A robot's hollow arm is bolted to its shoulder reducer through an opening in the arm's top. The opening needs a cover that still lets a grease gun or a straight key down the joint's axis.

- Opening: Ø114, in a round recess Ø137 and 2 mm deep.
- Threads in the recess: four M4 on Ø125, at 45° to the arm.
- Access on the axis: closed by a bought plug for a 25 mm hole, which grips sheet of 0.8 to 3.2 mm.
- A fixed casting hangs 10 mm above the arm's top, and the arm swings under it. On the joint's axis it has a Ø38 hole, which takes the plug, the key and the grease gun once the casting's lid is drawn back.
- Dry hall, no load but a hand; visible, so it should match the white arm.
- 500 a year.

A flat disc does this job. I cut it by laser from 1.5 mm steel, which lies within the plug's grip and 0.5 mm below the arm's surface. White powder coat matches the arm.

The disc is Ø136, so it drops into the Ø137 recess with 0.5 mm all round and laps the opening by 11 mm. Four Ø4.5 holes on Ø125 take button-head screws. Their 2.2 mm heads rise 1.7 mm above the arm, far below the casting that it passes under.

The middle hole is Ø25.1, for the plug. With the plug out, grease gun and key reach the joint while the hatch stays screwed down.

The part in CadQuery (millimetres):

```python
"""Shoulder hatch."""

import math
import cadquery as cq

CLEAR = {3: 3.4, 4: 4.5, 5: 5.5, 6: 6.6, 12: 13.5}


def ring(pcd, count, start=0):
    """Points spread evenly on a circle."""
    turns = [math.radians(start + 360 * k / count) for k in range(count)]
    return [(pcd / 2 * math.cos(t), pcd / 2 * math.sin(t)) for t in turns]


HATCH_PLUG_D = 25
SHOULDER_HATCH = {"d": 136, "pcd": 125}
HATCH_T = 1.5


def hatch_plate(hatch, thickness):
    return (
        cq.Workplane("XY")
        .circle(hatch["d"] / 2)
        .pushPoints(ring(hatch["pcd"], 4, 45))
        .circle(CLEAR[4] / 2)
        .extrude(thickness)
    )


result = (
    hatch_plate(SHOULDER_HATCH, HATCH_T)
    .faces(">Z")
    .workplane(origin=(0, 0, HATCH_T))
    .hole(HATCH_PLUG_D + 0.1)
)
```
